The hub sits on the tail of a motor shaft and carries two sets of magnets that give speed and rotor position. Count from its front face, which bears on the inner ring of a ball bearing, 24.4 mm outside.

- Shaft: 14.96 mm, ending at 37 mm. Key 5 x 5 mm from 2 to 12 mm, its top 9.5 mm from the axis.
- A fixed wall surrounds the hub up to 5.5 mm. Its cast hole narrows from 27 mm to 26.6 mm at the rear.
- Six arc magnets, inner radius 18 mm, 12 mm long, belong under a stator that lies from 15 to 25 mm. They need an iron path behind them.
- A ring magnet, bore 30 mm, 4 mm thick, ends at 38.5 mm.
- A 19 mm hexagon, tightened to 20 N m on an M10 thread, bears on the rear and clamps the hub, with about 10 kN.

Both magnets are set from the keyway. Speed 3,000 rpm; 6,000 a year.

Magnets that need iron behind them settle the material: steel, and free-cutting 11SMnPb30 because everything here is turned from bar. The keyway is broached right through, so the magnets' jig can take the hub from either end.

The front 14 mm are a nose of 24 mm, which clears the narrow end of the wall's hole by 1.3 mm all round and bears only on the bearing's inner ring. Behind it the hub grows to 36 mm for the arc magnets, and its solid wall closes their flux. The last 4 mm are turned to 29.94 mm, which leaves a glue gap for the ring magnet.

The hub is 38.5 mm long, 1.5 mm more than the shaft inside it, so the hexagon presses on the hub and never on the shaft. The most heavily loaded place is the rear face under the hexagon, with about 100 mm² left outside the chamfered bore and the keyway. At 10 kN it sees about 100 MPa.

The part in CadQuery (millimetres):

```python
"""Tacho hub."""

import cadquery as cq

CHAMFER = 0.5
GLUE_GAP = 0.03
TACHO_HUB_L = 38.5
TACHO_HUB_D = 36
TACHO_NOSE_D = 24
TACHO_NOSE_L = 14
HALL_RING_ID = 30
HALL_RING_T = 4
END_D = 19
BRAKE_SEAT_D = 25
CORE_SEAT_D = 28
TACHO_SEAT = 15
KEYS = {"end": (6, 6, 32, -20, END_D, 3.5), "brake": (8, 7, 18, 63, BRAKE_SEAT_D, 4),  # width, height, length, middle (from the motor's flange), shaft, keyway's depth
        "tacho": (5, 5, 10, 228, TACHO_SEAT, 3), "core": (5, 4, 93, 131.5, CORE_SEAT_D, 2.2)}  # this hub uses only the tacho key


def keyway_top(name):
    """From the axis to the roof of the keyway in a hub."""
    width, height, length, middle, shaft, depth = KEYS[name]
    return shaft / 2 - depth + height + 0.3


ring = TACHO_HUB_L - HALL_RING_T
nose = cq.Workplane("XY").circle(TACHO_NOSE_D / 2).extrude(TACHO_NOSE_L).faces("<Z").chamfer(CHAMFER)
body = (
    cq.Workplane("XY", origin=(0, 0, TACHO_NOSE_L))
    .circle(TACHO_HUB_D / 2)
    .extrude(ring - TACHO_NOSE_L)
    .edges("%CIRCLE")
    .chamfer(CHAMFER)
)
ring_seat = (
    cq.Workplane("XY", origin=(0, 0, ring))
    .circle(HALL_RING_ID / 2 - GLUE_GAP)
    .extrude(HALL_RING_T)
    .faces(">Z")
    .chamfer(CHAMFER)
)
keyway = (
    cq.Workplane("XY")
    .center(keyway_top("tacho") / 2, 0)
    .rect(keyway_top("tacho"), KEYS["tacho"][0])
    .extrude(TACHO_HUB_L)
)

hub = (
    nose.union(body)
    .union(ring_seat)
    .cut(cq.Workplane("XY").circle(TACHO_SEAT / 2).extrude(TACHO_HUB_L))
    .edges(cq.selectors.RadiusNthSelector(0))
    .chamfer(CHAMFER)
    .cut(keyway)
)

result = hub
```
